Under the turning column of a robot, a 15 mm cable bundle rises into a hollow shaft and twists as the column turns ±165°. Its lower end must be held still, or the twist would travel down to the connectors.

Measure from the turning axis, at the underside of the fixed deck; x points to the rear.
- The deck has two M5 threads from below at x = 52, y = ±14.
- The bundle is to be held upright at about x = 20, y = 0, 74 mm below the deck, in a bought one-hole cable clamp with an M5 screw. The clamp's hole is 14.5 mm to the side of the bundle's centre, and its back lies 9.8 mm behind that centre.
- The shaft, Ø50, turns flush with the deck; nothing may touch it.
- A motor fills the space forward of x = −34.

The load is the bundle's weight and twist, say 10 N. Yearly need: 300.

An angle does this: a foot on the deck and an upright behind the bundle. It is laser-cut from 3 mm mild steel, bent once and zinc plated.

The upright's front face is at x = 30. That puts the clamped bundle at x = 20 and leaves 5 mm to the turning shaft. It hangs 84 mm below the deck, 10 mm past the clamp's screw. The foot runs back 34 mm, and its two holes lie 22 mm behind the upright's face, so the screw heads and a key clear the bend.

Both legs are 50 mm wide, which takes the two deck screws and the clamp's hole at y = 14.5. Strength is no issue: 10 N at 74 mm gives 0.74 N m, and on a section of 50 × 3 mm that is 10 MPa. The clamp's hole is plain, for a screw with a lock nut behind it, so the bracket needs no tapping.

CAD program (CadQuery, mm):

```python
"""J1 cable bracket. Its origin is on the deck's underside, at the upright's front face, 30 mm behind the turning axis. J1_MOTOR_FACE and J1_CLIP_Z are the heights of the deck's underside and the clamp's screw above the robot's foot."""

import cadquery as cq

CLEARANCE = {3: 3.4, 4: 4.5, 5: 5.5, 6: 6.6, 8: 9, 10: 11, 12: 13.5}  # ISO 273
SHEET = 3
J1_MOTOR_FACE = 186
J1_BRACKET_FOOT, J1_BRACKET_HALF, J1_CLIP_Z = 34, 25, 112
J1_BUNDLE, ARM_BUNDLE, WRIST_BUNDLE = 15, 13, 6
CLIP_REACH = {J1_BUNDLE: 14.5, ARM_BUNDLE: 14, WRIST_BUNDLE: 11.5}  # from the bundle to the screw
J1_BRACKET_SCREWS = [(22, 14), (22, -14)]
J1_CLIP_SCREW = (CLIP_REACH[J1_BUNDLE], J1_CLIP_Z - J1_MOTOR_FACE)

low = J1_CLIP_Z - 10 - J1_MOTOR_FACE
bracket = (
    cq.Workplane("XZ")
    .polyline([(0, 0), (J1_BRACKET_FOOT, 0), (J1_BRACKET_FOOT, -SHEET), (SHEET, -SHEET), (SHEET, low), (0, low)])
    .close()
    .extrude(J1_BRACKET_HALF, both=True)
    .edges(cq.selectors.NearestToPointSelector((0, 0, 0)))
    .fillet(2 * SHEET)
    .edges(cq.selectors.NearestToPointSelector((SHEET, 0, -SHEET)))
    .fillet(SHEET)
)
bracket = (
    bracket.copyWorkplane(cq.Workplane("XY"))
    .pushPoints(J1_BRACKET_SCREWS)
    .circle(CLEARANCE[5] / 2)
    .cutBlind(-SHEET)
)
bracket = (
    bracket.copyWorkplane(cq.Workplane("YZ"))
    .pushPoints([J1_CLIP_SCREW])
    .circle(CLEARANCE[5] / 2)
    .cutBlind(SHEET)
)

result = bracket
```
